This part turns about an exoskeleton's knee axis and carries the shank. From that axis, y is rearward, z up, and angles run from y to z. It runs on a 25 mm pin in two 25 × 32 × 12 needle bearings, between cheeks 29 mm apart with 1.35 mm thrust washers. Two cord pulleys, 64 mm across, bore 37.05, lie 5 to 14 mm either side of the mid-plane, each clocked by a 4 mm dowel at radius 24.5, 55°. Of their 9 mm anchor pins, one stands at radius 25.5, 254°. The other slides 4 to 10 mm along a line 25.5 mm from the axis, square to 207°, and is tensioned from outside. The 25 mm shank tube starts at z −44; a thin sensor lead enters it from the side. A housing stop, radii 38 to 49, meets it at 104° and −50°. In front it turns inside a guard of inner radius 59. Standing bends it with 190 N·m fore and aft and 97 sideways; 200 a year.

Pulleys, bearings and stops all refer to one axis, so I mill the link from solid 7075-T6, from both sides, then stand it on end for the tube socket.

The hub is 26 mm wide, which leaves 0.3 mm of end play between the washers. Its bore is 31.97 mm, a press fit for the bearing cups. Round the hub only a 10 mm web remains, so both pulleys sit within the cheeks.

The sliding pin has its own slot. An M6 thread points along it, and a clearance hole runs out to the rim for the key. That hole starts on an 8 mm spot face, so the drill enters square.

A fin meets the housing stop at 104° and a heel meets it at −50°.

The neck grows to 32 mm square round the 40 mm deep socket, leaving 3.5 mm of wall. Standing bends it at (190,000 + 97,000) / 4,250 = 68 MPa. The web is weaker: below the hub the anchors leave about 32 mm of its width, and if the thicker front rim takes no share, the sideways load bends that at 97,000 / (32 × 10² / 6) = 182 MPa and the fore-and-aft load adds 190,000 / (10 × 32² / 6) = 111 MPa. That is 293 MPa in all, against a yield near 460. A 6 mm cross pin backs up the bond, and a 5 mm side hole lets the lead in.

The part in CadQuery (millimetres):

```python
"""Knee link. Its fin meets the housing's stop in extension, and its heel in flexion."""

import math
import cadquery as cq

KNEE_TILT = 7
KNEE_RANGE = (0, 130)
OVERRUN = 2  # degrees past the range at which link and housing meet
WEB_HALF = 5
WEB_R = 33
LINK_HALF = 14
HUB_D = 37
HUB_HALF = 13
CLOCK_R = 24.5
ANCHOR_R, ANCHOR_D, ANCHOR_SPREAD, CHORD_ANGLE, TAKE_UP, TAKEN_UP = 25.5, 9, 19, 28, (4, 10), 5
CUP_PRESS = 0.03  # interference of a needle bearing's cup
KEY_SPOT_D, KEY_SPOT_OUT = 8, 33.5  # the spot face on the knee link's rim, and its distance from the tensioning screw's head
KNEE_ANCHOR = 235
SECTOR_R = 57
KNEE_STOP, KNEE_STOP_R = (75, 95), (38, 49)
SHANK_TUBE_D = 25
SHANK_TUBE_Z = (-264, -44)
LINK_END, NECK_HALF, SHANK_PIN_Z = -84, 16, -58
SLIP = 0.05
CLEAR = {3: 3.4, 4: 4.5, 5: 5.5, 6: 6.6, 8: 9}
X, Z = cq.Vector(1, 0, 0), cq.Vector(0, 0, 1)


def polar(r, angle):
    return r * math.cos(math.radians(angle)), r * math.sin(math.radians(angle))


def swung(point, angle):
    """A point of a sketch, turned about the origin."""
    c, s = polar(1, angle)
    return point[0] * c - point[1] * s, point[0] * s + point[1] * c


def corners(*points):
    """Picks the vertices of a sketch that lie at points (u, v)."""
    return lambda v: any((v.Center() - cq.Vector(*p)).Length < 0.01 for p in points)


def bore(at, way, d, depth):
    return cq.Solid.makeCylinder(d / 2, depth, cq.Vector(at), way)


def on_chord(anchor, along_it):
    """A point of the chord on which the tensioner's pin slides; the cord tightens as along_it grows."""
    return swung((ANCHOR_R, along_it), anchor - CHORD_ANGLE)


def tensioner(anchor):
    """The head of the tensioning screw, and the way out for its key."""
    tip = TAKEN_UP - (ANCHOR_D - 1) / 2
    head = cq.Vector(0, *on_chord(anchor, tip - 16))
    return head, (head - cq.Vector(0, *on_chord(anchor, tip))).normalized()


def link_head(link, anchor, relief):
    """The hub with its needle bearings' bore, pockets for the two pulleys, the anchors, and the tensioner, which is reached with the joint bent and the drive shut"""
    r, cup, (head, out) = ANCHOR_D / 2 + SLIP, 32 - CUP_PRESS, tensioner(anchor)
    pocket = relief.cut(cq.Workplane("YZ").circle(HUB_D / 2).extrude(LINK_HALF + 1))
    link = link.cut(pocket).cut(pocket.mirror("YZ"))
    for s in (1, -1):
        link = link.cut(bore((s * HUB_HALF, 0, 0), X * s, HUB_D + 1, 2))
        link = link.cut(cq.Solid.makeCone(cup / 2 + 0.5, cup / 2 - 0.5, 1, cq.Vector(s * HUB_HALF, 0, 0), X * -s))
    for d, at in ((cup, (0, 0)), (ANCHOR_D, polar(ANCHOR_R, anchor + ANCHOR_SPREAD)), (4, polar(-CLOCK_R, anchor))):
        link = link.cut(bore((-LINK_HALF, *at), X, d, 2 * LINK_HALF))
    slot = (
        cq.Workplane("YZ", origin=(-WEB_HALF, ANCHOR_R, sum(TAKE_UP) / 2))
        .placeSketch(cq.Sketch().rect(2 * r, TAKE_UP[1] - TAKE_UP[0] + 2 * r).vertices().fillet(ANCHOR_D / 2))
        .extrude(2 * WEB_HALF)
        .rotate((0, 0, 0), (1, 0, 0), anchor - CHORD_ANGLE)
    )
    return link.cut(slot).cut(bore(head, out * -1, 6, 18)).cut(bore(head, out, CLEAR[6], 45))


fin, heel = KNEE_STOP[1] + KNEE_TILT - KNEE_RANGE[0] + OVERRUN, KNEE_STOP[0] + KNEE_TILT - KNEE_RANGE[1] - OVERRUN
fin_tip, heel_tip = polar(KNEE_STOP_R[1], fin), polar(45, heel)
sector = [(0, 0), fin_tip, polar(70, 128), (-90, 0), (-90, -90), (0, -90), (0, 0)]
neck = [(0, 0), (-NECK_HALF, 0), (-NECK_HALF, LINK_END), (NECK_HALF, LINK_END), (NECK_HALF, -44), heel_tip, (0, 0)]
# the sharp inside corners
hollow = [
    polar(WEB_R, fin),
    polar(WEB_R, heel),
    (NECK_HALF, -44),
    (-NECK_HALF, -math.sqrt(SECTOR_R**2 - NECK_HALF**2)),
]
profile = (
    cq.Sketch()
    .circle(SECTOR_R)
    .polygon(sector, mode="i")
    .circle(WEB_R)
    .polygon(neck)
    .clean()
    .vertices()
    .filter(corners(*hollow))
    .fillet(3.2)
    .reset()
    .vertices()
    .filter(corners(fin_tip, heel_tip))
    .fillet(1)
    .reset()
    .vertices()
    .filter(corners((-NECK_HALF, LINK_END), (NECK_HALF, LINK_END)))
    .fillet(3)
    .reset()
)
socket = (
    cq.Workplane("YZ", origin=(-NECK_HALF, 0, (LINK_END + SHANK_TUBE_Z[1]) / 2))
    .placeSketch(cq.Sketch().rect(2 * NECK_HALF, SHANK_TUBE_Z[1] - LINK_END).vertices().fillet(3))
    .extrude(2 * NECK_HALF)
)
link = cq.Workplane("YZ", origin=(-LINK_HALF, 0, 0)).placeSketch(profile).extrude(2 * LINK_HALF).union(socket)

relief = (
    cq.Workplane("YZ", origin=(WEB_HALF, 0, 0))
    .circle(WEB_R + 0.5)
    .extrude(LINK_HALF - WEB_HALF)
    .union(
        cq.Workplane("YZ", origin=(WEB_HALF, 0, 0))
        .polyline([polar(WEB_R + 0.5, 193), (-50, 65), (60, 65), polar(70, heel), (0, 0)])
        .close()
        .extrude(LINK_HALF - WEB_HALF)
    )
)
link = link_head(link, KNEE_ANCHOR, relief)

head, out = tensioner(KNEE_ANCHOR)
result = (
    link.cut(bore(head + out * KEY_SPOT_OUT, out, KEY_SPOT_D, 10))  # the key hole's drill starts square on this
    .cut(bore((0, 0, LINK_END), Z, SHANK_TUBE_D + SLIP, SHANK_TUBE_Z[1] - LINK_END))
    .cut(bore((-NECK_HALF, 0, SHANK_PIN_Z), X, 6, 2 * NECK_HALF))
    .cut(bore((0, 0, SHANK_TUBE_Z[1]), Z, 18, 8))  # the foot lead turns into the tube here
    .cut(bore((-LINK_HALF, 0, SHANK_TUBE_Z[1] + 4), X, 5, 2 * LINK_HALF))
)
```
